This is the middle segment of a robot's finger, between root and tip. One line closes the finger, and a spring in each knuckle opens it.

Datum: the upper pin's centre, z up along the straight finger, y along the pins, palm toward -x. The lower pin is parallel, at z = -20.

- Pins: 4 mm, 14 long.
- The root ends in a tongue 8.6 mm wide and 5.7 in radius, bored 4.1, so the pin turns in it.
- The tip begins with two ears, 9.2 mm apart and 5.7 in radius, bored 3.95 to grip their pin.
- Each knuckle bends 0 to 80 degrees toward the palm and must stop when straight.
- Springs: coils 6.2 mm outside and about 3.5 long round each pin, with 9 mm legs of 0.5 wire along the back of the segments.
- Line: 0.6 mm, at x = -3.8, pulling up to 136 N.

Visitors touch the hands. Five hundred a year.

The segment needs ears, a slotted tongue and two long channels within a 14 mm finger. Nylon powder printing makes all of that in one piece, and 500 a year of one small shape still doesn't call for a mould. PA12 is tough and pleasant to touch.

The upper end has two ears, 2.4 mm thick and 9.2 apart, which leaves 0.3 mm each side of the root's tongue. They are reamed 3.95 to grip the pin. The lower end is a tongue 8.6 mm wide, reamed 4.1 to turn. A 4 mm slot for the coils splits it into two cheeks of 2.3 mm. At 136 N they bear with 136 / (2 x 2.3 x 4) = 7 MPa.

The palm side is cut away at both knuckles for the 80 degree bend. On the back, flat shoulders stop the finger. When it is straight they are still 0.3 mm apart, so that scatter in the print can't hold it bent, and they meet about 2.5 degrees past straight. That misses the brief, which wants the stop at straight. The shoulders at both ends must be printed 0.5 mm longer: that closes the gap and leaves 0.2 mm to file off until each knuckle stops straight.

A 1.4 mm hole at x = -3.8 guides the line, and a slot behind the pins takes the spring's legs. Between the knuckles the body is waisted to 11 mm, so it looks like a finger.

The part in CadQuery (millimetres):

```python
"""Finger middle."""

import math
import cadquery as cq

TENDON_ARM = 3.8
CHANNEL_D = 1.4
FINGER_W, FINGER_WAIST, TONGUE_W, FINGER_PLAY = 14, 11, 8.6, 0.3
PIN_SEAT = 3.95
PIN_RUN = 4.1
COIL_D = 5.7
COIL_WIRE = 0.5
COIL_SLOT = 4
PHALANX = (26, 20, 19)
FINGER_RANGE = 80


def rod(d, width):
    """A rod along y, centred on the pin."""
    return cq.Workplane("XZ").circle(d / 2).extrude(width / 2, both=True)


FINGER_R, KNUCKLE_R, KNUCKLE_STOP = FINGER_W / 2, 5.7, 0.15


def knuckle_room(way):
    """What is cut from a segment that lies above (1) or below (-1) a pin, so that the finger curls toward -x and stops just past straight."""
    room = FINGER_R + FINGER_PLAY
    points = [(0, 0), (-room / math.tan(math.radians(FINGER_RANGE / 2 + 2)), room), (-20, room), (-20, -20), (20, -20), (20, KNUCKLE_STOP), (0, KNUCKLE_STOP)]
    return cq.Workplane("XZ").polyline([(x, way * z) for x, z in points]).close().extrude(room, both=True)


def tongue(body, z):
    """The far end of a segment: a tongue, slotted for the spring and the tendon."""
    end = (0, 0, z)
    side = (
        cq.Workplane("XZ", origin=end)
        .workplane(offset=TONGUE_W / 2)
        .circle(KNUCKLE_R + FINGER_PLAY)
        .extrude(FINGER_R + FINGER_PLAY - TONGUE_W / 2)
    )
    return (
        body.cut(knuckle_room(1).translate(end))
        .cut(side)
        .cut(side.mirror("XZ"))
        .union(rod(2 * KNUCKLE_R, TONGUE_W).translate(end))
        .cut(rod(PIN_RUN, FINGER_W).translate(end))
        .cut(rod(2 * KNUCKLE_R + 0.2, COIL_SLOT).translate(end))
    )


def clevis(body):
    """The near end of a segment: two ears that the pin is pressed into."""
    gap = TONGUE_W / 2 + FINGER_PLAY
    ear = (
        cq.Workplane("XY")
        .polyline([(0, gap), (KNUCKLE_R, gap), (KNUCKLE_R, FINGER_R - 1.2), (KNUCKLE_R - 1, FINGER_R), (0, FINGER_R)])
        .close()
        .revolve(360, (0, 0, 0), (0, 1, 0))
    )
    return (
        body.cut(knuckle_room(-1))
        .cut(rod(2 * (KNUCKLE_R + FINGER_PLAY), 2 * gap))
        .union(ear)
        .union(ear.mirror("XZ"))
        .cut(rod(PIN_SEAT, 2 * FINGER_W))
    )


def channels(body, length):
    """From a pin along a segment: the tendon's way on the palm's side, and the slot that a spring's leg bears in."""
    wall = (COIL_D + COIL_WIRE) / 2
    tendon = cq.Workplane("XY").center(-TENDON_ARM, 0).circle(CHANNEL_D / 2).extrude(-length)
    slot = (
        cq.Workplane("XY")
        .box(CHANNEL_D, COIL_SLOT, length, centered=(False, True, False))
        .translate((wall - CHANNEL_D, 0, -length))
    )
    return body.cut(tendon).cut(slot)


length = PHALANX[1]

r, collar = FINGER_R - 0.1, 4
part = (
    cq.Workplane("XZ")
    .moveTo(r, collar - length)
    .lineTo(r, -length)
    .lineTo(0, -length)
    .lineTo(0, 0)
    .lineTo(r, 0)
    .lineTo(r, -collar)
    .spline(
        [(FINGER_WAIST / 2, -length / 2), (r, collar - length)],
        tangents=[(0, -1), (0, -1)],
        includeCurrent=True,
    )
    .close()
    .revolve(360, (0, 0, 0), (0, 1, 0))
)
part = clevis(part)
part = tongue(part, -length)
part = channels(part, length)

result = part
```
